Positions are from the stop plane, the centre line and the belly face, in mm.
- Frame of a plug-in optical transceiver; stops on a cage mouth 14 wide. Front at most 14 wide.
- Sheet cover slides over it from the rear: inside 13.25 x 8.25, with lips 10.0 apart on the face opposite the belly. On each side a lance 1.4 wide snaps in at 19.7–21.3, 5.45 below, and a tab 1.2 wide at 35.1 ends its travel.
- LC plug: 4.69 square way, 3.125 off centre, 4.0 below the belly; catch faces 5.7 ahead.
- Fibre receptacle on that axis: Ø4.0 at 3.4–5.0 and 5.8–7.3 behind, Ø2.42 between. Pushed rearward with 6 N, pressed down with 26 N. A Ø6.3 laser cup follows at 15.9–17.7.
- Leaf that presses the receptacle down: 0.6 thick, seat 2.2 below, M1.6x4 screw 5.4 behind and 3.6 off centre, on the side away from the plug.
- Board 12.8 wide, lower face 3.25 below; locating hole Ø1.3 at 16.0 and 2.3 off centre, on the side away from the plug, M1.6x4 screw at 31.6; pushed forward with 18 N.
- Latch lever: Ø1.2 rods, 12 across, 1.5 ahead, 0.4 below; 90 N rearward. Its arm, 3.8 wide, reaches 5.15 behind and rocks 15° down.
- Handle wire Ø0.9: axle 5.3 ahead, 0.55 below, cranked 1.0 in its middle; turns 90°, clicks shut.
- 200,000 a year; moulded sides at least 0.6.

So many seats in one small frame call for a casting: zinc, hot-chamber die cast, with one slide for the port and one for each side, then nickel plated and tapped.

The lever's rods lie under two claws with a wall behind them, so the 90 N goes into solid metal. The claws' rear faces stand 0.9 above the belly and are also the stop on the cage.

A 90° V centres both Ø4.0 lands of the receptacle. The rib between them is 0.7 thick and takes the plug's push.

The board lies on the side walls, which are 0.85 at the floor and about 0.7 there after draft. A Ø1.2 peg takes the connector's push: 18/1.13 = 16 MPa in shear. The push acts about 0.5 above the peg's foot, so bending adds 18 x 0.5/0.17 = 53 MPa, well under the 200 or so at which cast zinc yields. Beside the laser the walls stop 6.5 below the belly, because the cup reaches 6.28 off centre, past their inner faces.

The handle's axle lies in slots 1.0 wide between lugs, and a small nub under the nose clicks it shut.

The part in build123d (millimetres):

```python
"""Body, drawn belly up: x = 0 is the stop plane and +x runs to the rear, y = 0 is the centre line, and the belly face is at z = 11.2."""

from math import acos, atan2, cos, hypot, radians, sin, tan
from build123d import *

WIDTH, HEIGHT, LENGTH, BELLY_END = 13.55, 8.55, 47.5, 36.9
BELLY = 11.2
BACK = BELLY - HEIGHT
CARD_T = 1.0
CARD_TOP = BELLY - 2.25
CARD_Z = CARD_TOP - CARD_T
HOOK_X = 2.55
HOOK_W = 2.6
PORT, PORT_Y, PORT_Z, PORT_END = 4.69, -3.125, 7.2, 3.3
CATCH_X, EAR_W, EAR_END, KEY_W, KEY_Z, STEM_W = -5.7, 4.6, -1.8, 3.45, 4.1, 2.65
GROOVE_Z, GROOVE_DEPTH, GROOVE_END = 8.35, 0.35, -3.2  # along the port's upper corners; their length
STUB_X = CATCH_X + 9.9
SNOUT_L = 4.0
SHEET = 0.15
BEND_R = 4 * SHEET
CEILING = BELLY - SHEET
LIP_Y = 5.0  # return lips under the body
LANCE_X, LANCE_END, LANCE_Z, LANCE_W = 19.7, 21.8, 5.75, 1.4
LANCE = [(LANCE_X, 0), (LANCE_X + 0.35, 0), (LANCE_END - 0.5, -0.65)]  # x, outward
TAB_X = 35.1
TAB_W = 1.2
TAB_Z = 8.1
TAB = [(TAB_Z, 0), (TAB_Z + 0.3, 0), (9.9, -0.4)]  # z, outward
NOSE_X, NOSE_END, NOSE_W, NOSE_TOP, NOSE_BOTTOM = -7.4, -0.6, 13.7, 10.2, 2.3
FACE_LOW, FACE_HIGH, BROW_X, CHIN_X, CHIN_Z, EDGE_R = 4.3, 8.3, -6.95, -5.9, 3.0, 0.25
FOOT_END, FOOT_Z, FOOT_W = -4.6, 1.75, 1.2
RECESS_D, RECESS_Z, RECESS_DEPTH = 3.0, 6.2, 0.4
LUG_Y, LUG_END_Y, LUG_TOP, LUG_X, LUG_END = 3.2, 5.1, 11.8, -6.5, -3.9
CLAW_X, CLAW_Y, CLAW_TOP = -1.7, 5.1, 12.1
FIT, PLAY, RUN, DRAFT, SLIDE_DRAFT, PORT_DRAFT = 0.03, 0.1, 0.15, 2, 0.5, 0.25
WIRE, WIRE_R = 0.9, 1.0
AXLE_X, AXLE_Z = -5.3, NOSE_TOP + WIRE / 2
BAIL_W = 12.7
GRIP_X = -3.9
GRIP_D = 2.2
GRIP_L = 8.4
GRIP_Z = GRIP_D / 2
STOP_W, STOP_END, STOP_TOP = 2.7, -3.3, 12.0  # the crank's stop
NUB_R, NUB_Y, DETENT, DETENT_SET = 0.6, GRIP_L / 2 + 0.3, 0.18, 0.1  # the bail's bar springs over this nub as it shuts
ROD_D = 1.2
PIVOT_X, PIVOT_Z = -1.5, NOSE_TOP + ROD_D / 2
ARM_W = 3.8
ARM_POCKET_X = -2.5
ARM_FLOOR = 8.65
TAIL_FLOOR = 7.6
KEEL_FLOOR = 7.0
KEEPER_X = -4.0
KEEPER_TOP = 11.25
FLOOR, WALL, RIM, LOW_WALL = BACK + 0.9, 0.85, BACK + 1.5, 4.7
TRAY, TRAY_TOP, TRAY_END = WIDTH / 2 - SHEET - FIT, CEILING - FIT, LENGTH - 0.2
LEDGE_X, POST_X, POST_Y = 19.2, 33.7, 4.55
PEG_X = 16.0
PEG_Y = 2.3
PEG_D = 1.2
PEG_FOOT = 2.0
BOSS_X, BOSS_D, SCREW_D, SCREW_L, TAP_DRILL, RUN_OUT = 31.6, 3.4, 1.6, 4, 1.25, 0.55
SNOUT_X = STUB_X - SNOUT_L
COLLAR_D = 4.0
CHAMFER = 0.2
BUSH_D = 2.4
NECK_X, NECK_END, BLOCK_X = 5.0, 5.8, 7.3
CLAMP_T = 0.6
CLAMP_SET = 0.2
CLAMP_X = 5.4
CLAMP_Y = 3.6
CLAMP_TOE = -5.7
CLAMP_Z = PORT_Z + COLLAR_D / 2 - CLAMP_SET  # its seat lies lower than the receptacle's flange, so that the screw bends it by CLAMP_SET
TAPPED = [((BOSS_X, 0, CARD_Z), SCREW_L - CARD_T + RUN_OUT), ((CLAMP_X, CLAMP_Y, CLAMP_Z), SCREW_L - CLAMP_T + RUN_OUT)]  # mouth, depth of thread
UP = (Align.CENTER, Align.CENTER, Align.MIN)


def both(half):
    """Half an outline, and its mirror image across the centre line."""
    return half + [(x, -y, *r) for x, y, *r in reversed(half)]


def outline(corners):
    with BuildSketch() as sketch:
        Polygon(*[c[:2] for c in corners], align=None)
        for x, y, r in (c for c in corners if len(c) == 3):
            fillet(sketch.vertices().sort_by_distance((x, y, 0))[0], r)
    return sketch.sketch


def across(corners, y0, y1, mode=Mode.ADD):
    """Extrudes a side outline (x, z) from y0 to y1."""
    extrude(Plane.XZ.offset(-y0) * outline(corners), y1 - y0, dir=(0, 1, 0), mode=mode)


def drafted(x0, x1, y0, y1, z0, z1, mode=Mode.SUBTRACT, r=0.4, angle=DRAFT):
    """A pocket that widens, or a boss that narrows, from its outline at z0 toward z1."""
    base = Plane(((x0 + x1) / 2, (y0 + y1) / 2, z0), (1, 0, 0), (0, 0, z1 - z0))
    with BuildPart() as prism:
        with BuildSketch(base):
            Rectangle(x1 - x0, abs(y1 - y0))
        extrude(amount=abs(z1 - z0))
        draft(prism.faces().filter_by(Axis.Z, reverse=True), base, -angle if mode == Mode.SUBTRACT else angle)
        fillet(prism.edges().filter_by(lambda e: abs((e % 0).Z) > 0.9), r)
        if mode == Mode.SUBTRACT:
            fillet(prism.faces().sort_by(Axis(base.origin, base.z_dir))[0].edges(), r / 2)
    add(prism.part, mode=mode)


def port_core():
    """The LC port with its corner grooves and the way for the plug's latch, which one slide forms."""
    middle = Plane.YZ.offset((NOSE_X + PORT_END) / 2)
    with BuildPart() as core:
        with BuildSketch(Plane.YZ.offset(PORT_END)):
            with Locations((PORT_Y, PORT_Z)):
                Rectangle(PORT, PORT)
            with Locations((PORT_Y, KEY_Z)):
                Rectangle(KEY_W, PORT / 2, align=(Align.CENTER, Align.MIN))
        extrude(amount=NOSE_X - PORT_END - 1)
        with BuildSketch(Plane.YZ.offset(GROOVE_END)):
            with Locations((PORT_Y, GROOVE_Z)):
                Rectangle(PORT + 2 * GROOVE_DEPTH, PORT_Z + PORT / 2 - GROOVE_Z, align=(Align.CENTER, Align.MIN))
        extrude(amount=NOSE_X - GROOVE_END - 1)
        draft(core.faces().filter_by(Axis.X, reverse=True), middle, PORT_DRAFT)
    return core.part


def nub_centre():
    """The nub stands DETENT into the path of the bail's bar. Shut, the bar still presses on its flank by DETENT_SET."""
    bar = hypot(GRIP_X - AXLE_X, AXLE_Z - GRIP_Z)
    reach, apart = bar - WIRE / 2 + DETENT - NUB_R, WIRE / 2 + NUB_R - DETENT_SET
    angle = atan2(GRIP_X - AXLE_X, AXLE_Z - GRIP_Z) - acos((bar ** 2 + reach ** 2 - apart ** 2) / (2 * bar * reach))
    return AXLE_X + reach * sin(angle), AXLE_Z - reach * cos(angle)


def lance_window(side):
    """The window in the tray's wall that the cover's lance snaps into."""
    length = LANCE[-1][0] + 1.5 * PLAY - LANCE_X
    return Pos(LANCE_X + length / 2, side * TRAY, LANCE_Z) * Box(length, 2 * WALL + PLAY, LANCE_W + 2 * PLAY, mode=Mode.PRIVATE)


tapped = True

inner, half, slope = TRAY - WALL, NOSE_W / 2, tan(radians(DRAFT))
with BuildPart() as body:
    # Tray: bulkhead, low walls beside the optics, ledges for the board, a rim at the rear
    across([(NOSE_END, BACK), (TRAY_END, BACK), (TRAY_END, RIM), (TAB_X + 0.7, RIM), (TAB_X + 0.5, CARD_Z), (LEDGE_X, CARD_Z), (LEDGE_X - 0.8, LOW_WALL, 1),
            (BLOCK_X, LOW_WALL, 1), (BLOCK_X - 0.5, TRAY_TOP), (NOSE_END, TRAY_TOP)], -TRAY, TRAY)
    drafted(BLOCK_X - RUN, TRAY_END - WALL, -inner, inner, FLOOR, BELLY)
    drafted(0.2, PORT_END, 0.4, inner - 0.3, FLOOR, BELLY)
    for s in (-1, 1):
        drafted(POST_X - 0.15, BELLY_END, s * POST_Y, s * (TRAY + 1), FLOOR - PLAY, TRAY_TOP, Mode.ADD, r=0.5)
    with BuildSketch(Plane.YZ.offset(TAB_X - TAB_W / 2 - FIT)):  # slopes that the cover's rear tabs lie on; their ends stop the cover
        (root, _), (tip, lean) = TAB[1:]
        Polygon((TRAY, root - PLAY), (WIDTH, root - PLAY), (WIDTH, BELLY), (TRAY + lean * (BELLY - root) / (tip - root), BELLY), align=None)
        mirror(about=Plane.YZ)
    extrude(amount=BELLY_END - POST_X, mode=Mode.SUBTRACT)
    with BuildSketch(Plane.YZ):  # the section inside the cover and between its lips
        with Locations((0, BACK + SHEET + FIT)):
            RectangleRounded(2 * TRAY, TRAY_TOP - BACK - SHEET - FIT, BEND_R, align=(Align.CENTER, Align.MIN))
        with Locations((0, BACK)):
            Rectangle(2 * (LIP_Y - 0.2), 1, align=(Align.CENTER, Align.MIN))
    extrude(amount=LENGTH, both=True, mode=Mode.INTERSECT)
    add([lance_window(-1), lance_window(1)], mode=Mode.SUBTRACT)
    with Locations((BOSS_X, 0, FLOOR)):
        Cone(BOSS_D / 2 + (CARD_Z - FLOOR) * slope, BOSS_D / 2, CARD_Z - FLOOR, align=UP)
    with Locations((PEG_X, PEG_Y, FLOOR)):  # the peg that places the board and takes the connector's push
        Cone(PEG_FOOT / 2 + (CARD_Z - FLOOR) * slope, PEG_FOOT / 2, CARD_Z - FLOOR, align=UP)
        Cylinder(PEG_D / 2, CARD_TOP + CHAMFER - FLOOR, align=UP)
    chamfer(body.edges(Select.LAST).sort_by(Axis.Z)[-1], CHAMFER)

    # Nose, with a foot at each side of the bail's grip, and the nub that keeps the bail shut
    with BuildPart() as nose:
        across([(NOSE_END, NOSE_BOTTOM), (NOSE_END, NOSE_TOP), (BROW_X, NOSE_TOP), (NOSE_X, FACE_HIGH, 6), (NOSE_X, FACE_LOW), (CHIN_X, CHIN_Z), (CHIN_X + 0.1, NOSE_BOTTOM)], -half, half)
        fillet([e for e in nose.edges() if abs(e.center().Y) > half - PLAY and e.center().X < BROW_X and e.center().Z > FACE_LOW], EDGE_R)
    for s in (-1, 1):
        across([(CHIN_X + 0.1, NOSE_BOTTOM), (CHIN_X + 0.25, FOOT_Z, EDGE_R), (FOOT_END - 0.15, FOOT_Z, EDGE_R), (FOOT_END, NOSE_BOTTOM)], s * (half - FOOT_W), s * half)
    with BuildSketch(Plane.XZ.offset(-NUB_Y)):
        with Locations(nub_centre()):
            Circle(NUB_R)
            Rectangle(2 * NUB_R, NUB_R, align=(Align.CENTER, Align.MIN))
    extrude(amount=NUB_Y - BAIL_W / 2 + WIRE_R - PLAY)

    # Lugs for the bail, the crank's stop, and the keeper, backing and claws that hold the lever
    front, rear = AXLE_X - (WIRE + PLAY) / 2, AXLE_X + (WIRE + PLAY) / 2
    back, over = PIVOT_X + ROD_D / 2 + FIT, PIVOT_Z + ROD_D / 2 + PLAY
    seat = [(CLAW_X, NOSE_TOP - 0.4), (CLAW_X, NOSE_TOP), (back, NOSE_TOP, ROD_D / 2)]
    for s in (-1, 1):
        across([(BROW_X, NOSE_TOP), (LUG_X, LUG_TOP, EDGE_R), (front, LUG_TOP, EDGE_R), (front, NOSE_TOP)], s * LUG_Y, s * LUG_END_Y)
        across([(rear, NOSE_TOP), (rear, LUG_TOP, EDGE_R), (LUG_END - 0.2, LUG_TOP, EDGE_R), (LUG_END, NOSE_TOP)], s * LUG_Y, s * LUG_END_Y)
        across([*seat, (back, over, ROD_D / 2), (CLAW_X, over), (CLAW_X, CLAW_TOP, EDGE_R), (0, CLAW_TOP, EDGE_R), (0, NOSE_TOP + PLAY), (NOSE_END, NOSE_TOP - 0.4)], s * CLAW_Y, s * half)
    across([*seat, (back, TRAY_TOP), (NOSE_END, TRAY_TOP), (NOSE_END, NOSE_TOP - 0.4)], -CLAW_Y, CLAW_Y)
    across([(rear, NOSE_TOP), (rear, KEEPER_TOP), (KEEPER_X, KEEPER_TOP), (KEEPER_X, NOSE_TOP)], -LUG_Y, LUG_Y)
    across([(AXLE_X + WIRE / 2, NOSE_TOP), (AXLE_X + WIRE / 2, STOP_TOP, PLAY), (KEEPER_X + PLAY, STOP_TOP, EDGE_R), (STOP_END, NOSE_TOP)], -STOP_W / 2, STOP_W / 2)

    # Pockets for the lever's arm, its tail and its keel
    drafted(ARM_POCKET_X, BLOCK_X + 1, -ARM_W / 2 - PLAY, ARM_W / 2 + PLAY, ARM_FLOOR, BELLY, r=0.2)
    drafted(HOOK_X - 0.3, NECK_X - PLAY, -HOOK_W / 2 - RUN, 1, TAIL_FLOOR, BELLY, r=0.2)
    drafted(CLAW_X, NECK_X, -PLAY, ARM_W / 2 + PLAY, KEEL_FLOOR, BELLY, r=0.2)

    # LC port, its latch window and catch shoulders, and the blanked second port
    add(port_core(), mode=Mode.SUBTRACT)
    drafted(CATCH_X, EAR_END, PORT_Y - EAR_W / 2, PORT_Y + EAR_W / 2, PORT_Z - PORT / 2 + 0.4, 0, r=0.2, angle=SLIDE_DRAFT)
    drafted(NOSE_X - 1, CATCH_X + 1, PORT_Y - STEM_W / 2, PORT_Y + STEM_W / 2, KEY_Z + 0.6, 0)
    drafted(NOSE_X, CATCH_X + 0.6, PORT_Y - EAR_W / 2 - PLAY, PORT_Y + EAR_W / 2 + PLAY, CHIN_Z + 0.4, 0, r=0.2)  # relief in the chin
    drafted(CHIN_X + 0.9, GROOVE_END, 0.4, NUB_Y - 0.4, NOSE_TOP - 1, 0)  # cored out from below
    with BuildSketch(Plane.YZ.offset(NOSE_X)):
        with Locations((-PORT_Y, RECESS_Z)):
            Circle(RECESS_D / 2)
    extrude(amount=RECESS_DEPTH, taper=25, mode=Mode.SUBTRACT)

    # V cradle for the receptacle's collar and flange, the rib between them that takes the plug's push, and the retainer's seat
    drafted(SNOUT_X - 0.2, BLOCK_X + 1, PORT_Y - COLLAR_D / 2 - 0.2, PORT_Y + COLLAR_D / 2 + 0.2, ARM_FLOOR, BELLY, r=0.2)
    for x0, x1, r in ((PORT_END - 1, NECK_X, COLLAR_D / 2), (NECK_X, NECK_END, BUSH_D / 2 + PLAY), (NECK_END - PLAY, BLOCK_X, COLLAR_D / 2)):
        wide, vee = r + PLAY, r / sin(radians(45))
        with BuildSketch(Plane((x0, PORT_Y, PORT_Z), (0, 0, 1), (-1, 0, 0))):
            Polygon(*both([(-wide, vee - wide), (wide - vee, wide), (HEIGHT, wide + HEIGHT * slope)]), align=None)
        extrude(amount=x1 - x0, dir=(1, 0, 0), mode=Mode.SUBTRACT)
    drafted(CLAMP_X - PLAY, BLOCK_X + 1, CLAMP_TOE - PLAY, PORT_Y, ARM_FLOOR, BELLY, r=0.2)
    drafted(PORT_END - 1, BLOCK_X + 1, 1, inner, CLAMP_Z, BELLY, r=0.2)
    for mouth, depth in TAPPED if tapped else []:
        with Locations(mouth):
            Hole(SCREW_D / 2, depth)
            Hole(TAP_DRILL / 2, depth + RUN_OUT)

result = body.part
```
